This bracket ties the front of a toy robot's side plate to its deck. Measure from the line where the side plate's inner face meets the level of the deck's underside: the deck's hole is 12 mm inward, and the side plate's two holes are 3 mm up, 3 mm either side of it lengthwise. The deck's edge is 9.05 mm inward, its top is occupied, and another part starts under it at 15.05 mm. Forward of the deck's hole, a rivet's end under the deck is 3.05 mm away and a front leg 6 mm. Both plates are 3 mm thick with 4 mm holes; the kit's push rivets clamp 6 mm in all, and their barbs open to 4.65 mm behind 2.3 mm of wall. A child's grip presses the side plate inward with 10 N. Indoor use; 40,000 a year.

The deck's top is taken, so the foot goes underneath and a wall rises outside the deck's edge to meet the side plate. An L in ABS does this in one moulding, with a slide for the wall's holes.

The foot is 5.9 mm wide and 3 mm thick, and ends 14.95 mm in, just short of the next part. It has one hole. The wall is 11.9 mm wide for two rivets, which stop the side plate from turning on the bracket.

The 10 N acts 4.5 mm above the middle of the foot. At the deck's edge the foot is solid: 45 N·mm / 8.85 mm³ = 5 MPa, little for ABS. Across its hole only 1.68 mm³ is left: if the whole moment reached it, 45 N·mm / 1.68 mm³ = 27 MPa, still below the 40 MPa or so at which ABS yields.

The rivets from the side plate open on the wall's inner face. Their recesses, 0.7 mm deep, run up to the tip as channels, so the mould's core draws straight out.

The part in build123d (millimetres):

```python
"""Flank bracket, for the side plate. x runs lengthwise, y inward from the side plate's inner face, z up from the foot's underside, which is 3 mm below the deck's."""

from functools import cache
from math import cos, radians, sin
from build123d import *

PITCH = 6
T = 3  # plate thickness
HOLE = 4
SINK_D, SINK_FLOOR_D, SINK = 5, 4.8, 0.7  # recess round each hole, on both faces
EDGE_GAP = 0.1  # outlines are this much under the grid
CORNER = (PITCH - EDGE_GAP) / 2
DRAFT = 0.6


def span(holes):
    return holes * PITCH - EDGE_GAP


def centred(holes):
    return [(k - (holes - 1) / 2) * PITCH for k in range(holes)]


def turned(outline):
    """A closed outline of (radius, z), ready to revolve about z."""
    with BuildSketch(Plane.XZ) as section:
        with BuildLine():
            Polyline(outline, close=True)
        make_face()
    return section.sketch


@cache
def rivet_hole(back_recess=True):
    """Cutter for one hole through a plate that lies on z = 0; without the back recess it serves the bracket's wall, where a channel takes that recess's place."""
    back = [(HOLE / 2, T - SINK), (SINK_FLOOR_D / 2, T - SINK), (SINK_D / 2, T)] if back_recess else [(HOLE / 2, T)]
    with BuildPart() as cutter:
        revolve(turned([(0, 0), (SINK_D / 2, 0), (SINK_FLOOR_D / 2, SINK), (HOLE / 2, SINK), *back, (0, T)]))
    return cutter.part


def tongue(width, length, radius=CORNER):
    """An outline that starts square on y = 0 and ends rounded."""
    with BuildSketch() as outline:
        Rectangle(width, length - radius, align=(Align.CENTER, Align.MIN))
        with Locations((0, length - radius)):
            SlotOverall(width, 2 * radius) if width > 2 * radius + EDGE_GAP else Circle(radius)
    return outline.sketch


def upstand(width, height, holes, radius=CORNER, channels=True):
    """A bracket's wall, standing on z = 0 with its outer face on y = 0. Inside, the recesses run out to the tip as channels."""
    inner = Plane((0, T, T), x_dir=(1, 0, 0), z_dir=(0, -cos(radians(DRAFT)), -sin(radians(DRAFT))))
    with BuildPart() as wall:
        extrude(Plane.XZ * tongue(width, height, radius), amount=T, dir=(0, 1, 0))
        with BuildSketch(inner):
            Rectangle(width + 2, height, align=(Align.CENTER, Align.MIN))
        extrude(amount=-1, mode=Mode.SUBTRACT)
        with Locations(*[Plane((x, 0, z), z_dir=(0, 1, 0)) for x, z in holes]):
            add(rivet_hole(False), mode=Mode.SUBTRACT)
        if channels:
            with BuildSketch(inner):
                for x in {x for x, _ in holes}:
                    with Locations((x, min(z for at, z in holes if at == x) - T)):
                        if width > PITCH:
                            Circle(SINK_D / 2)
                            Rectangle(SINK_D, height, align=(Align.CENTER, Align.MIN))
                        else:  # a narrow wall is stepped back over its whole width
                            with Locations((0, -SINK_D / 2)):
                                Rectangle(PITCH, height, align=(Align.CENTER, Align.MIN))
            extrude(amount=SINK, mode=Mode.SUBTRACT)
    return wall.part


with BuildPart() as part:
    extrude(tongue(span(1), 2 * PITCH + CORNER), amount=T)
    add(upstand(span(2), PITCH + CORNER, [(x, PITCH) for x in centred(2)]))
    with Locations((0, 2 * PITCH)):
        add(rivet_hole(), mode=Mode.SUBTRACT)

result = part.part
```
